We need 800 a year of a small cross-piece for the arm catch of a folding drone. It joins the tips of two side plates, 2 mm thick and 30 mm apart inside, each with a 3.4 mm hole for an M3 × 8 screw. It also seats the catch's spring and stops the catch when a thumb has opened it.

Datum is the line through the two holes. The catch turns on a pin 17 mm inboard and 2.8 mm higher. Its thumb paddle, 20 mm wide, lies over our line, with its flat underside 6.8 mm above it when shut. It should meet the stop after 11°.

The spring is 4.8 mm across and stands upright at mid-width. Its top is 7.9 mm above the line, and with the catch shut it must be 9.9 mm long. It gives about 6 N at the paddle, but a thumb may press on with 50 N once the catch is at its stop.

Over 17 mm, 11° lowers the paddle by 3.3 mm. The stop must therefore stand 6.8 − 3.3 = 3.5 mm above the line, and a plain round bar of 7 mm does that. It is turned from 6061-T6, 30 mm long, so its end faces also set the gap between the plates.

Each end has an M3 thread 7.3 mm deep. The M3 × 8 screw passes 2 mm of plate and uses 6 mm of it.

The spring needs its seat 7.9 − 9.9 = 2.0 mm below the line. One milled pocket, 5 mm across and 5.5 mm deep, gives that and leaves 1.5 mm of floor under its middle. The bar is round, so at the floor's edges only 3.5 − √(2.5² + 2.0²) = 0.3 mm is left. That is enough: 50 N, half at each side of the pocket, bends the bar with 25 × 12.5 = 313 N mm. The two walls beside the pocket (I = 8.4 mm⁴) would bear that alone at 313 × 2.45 / 8.4 = 91 MPa, and 6061-T6 yields at 240 MPa. The paddle is much wider than the pocket, so it lands on solid bar at both sides of the spring. The threads' core holes end 3.7 mm short of the pocket. The 0.3 mm chamfers keep the ends from marking the plates.

The part in FreeCAD (millimetres):

```python
"""Spring bar. Spaces the side plates' tips and seats the catch's spring.
The line through the plates' holes is the z axis here, with 0 at mid-length, and y points up.
BAR_AT[1] and SPRING_FLOOR are heights above the arm's axis, which lies 16.7 mm below that line."""

import FreeCAD as App
import Part
from FreeCAD import Vector

PITCH = {2: 0.4, 2.5: 0.45, 3: 0.5, 5: 0.8}
Y = Vector(0, 1, 0)
Z = Vector(0, 0, 1)
FORK_W = 30
FORK_TAP = 7.3
BAR_AT = (65, 16.7)
BAR_D = 7
SPRING_SEAT = 5
SPRING_FLOOR = 14.7


def holes(part, spots, way, d, depth):
    for p in spots:
        part = part.cut(Part.makeCylinder(d / 2, depth, Vector(*p), way))
    return part


def tapped(part, spots, way, size, depth):
    """Blind threads, with three pitches of core hole under them."""
    part = holes(part, spots, way, size, depth)
    return holes(part, spots, way, size - PITCH[size], depth + 3 * PITCH[size])


bar = Part.makeCylinder(BAR_D / 2, FORK_W, Vector(0, 0, -FORK_W / 2))
bar = bar.makeChamfer(0.3, [e for e in bar.Edges if isinstance(e.Curve, Part.Circle)])
bar = tapped(bar, [(0, 0, -FORK_W / 2)], Z, 3, FORK_TAP)
bar = tapped(bar, [(0, 0, FORK_W / 2)], -Z, 3, FORK_TAP)
# The cutter starts clear above the bar
bar = holes(bar, [(0, BAR_D, 0)], -Y, SPRING_SEAT, BAR_AT[1] + BAR_D - SPRING_FLOOR)

result = bar
Part.show(result)
```
